- Carries three steel pins that lift a wafer off its chuck when the chuck goes down.
- Datum: the chuck's axis. The pins are 3 mm dowels, 40 long, equally spaced on a circle of 40, and slide in 3.2 mm holes through a 13 mm chuck.
- It rests by its own weight on the end of a fixed steel post, 5 across, on the axis. The chuck moves 10 mm up and down round it and turns it by ±25° on the post.
- It stays inside a cup 54 across.
- The chuck may be at 200 V DC against the post.
- Load: a wafer of under 30 g, and the pins.
- Clean air; no grease allowed.
- 60 a year.

The pins touch the chuck and the post belongs to the earthed machine, so this piece must insulate. It also turns on the post's end without grease. PEEK does both and sheds little.

A plain disc is enough for so small a load: 48 across, which leaves 3 mm all round in the cup, and 5 thick. It is turned from rod and its three pin holes are reamed on the mill. At 2.96 mm they grip the 3 mm dowels by press fit, so there are no screws to work loose under a wafer.

The thickness is for the pins' sake. They stand about 35 mm free above the disc, and 5 mm of grip keeps them upright enough to slide in holes with only 0.2 of play. The middle stays solid, because the post bears there.

The model, in CadQuery:

```python
"""Pin spider."""

import cadquery as cq

PRESS = 0.02  # half of what a hole is smaller than the pin pressed into it
SPIDER_T = 5

result = (
    cq.Workplane("XY")
    .circle(48 / 2)
    .extrude(SPIDER_T)
    .faces(">Z")
    .workplane(origin=(0, 0, SPIDER_T))
    .polarArray(40 / 2, 0, 360, 3)
    .hole(3 - 2 * PRESS)
)
```
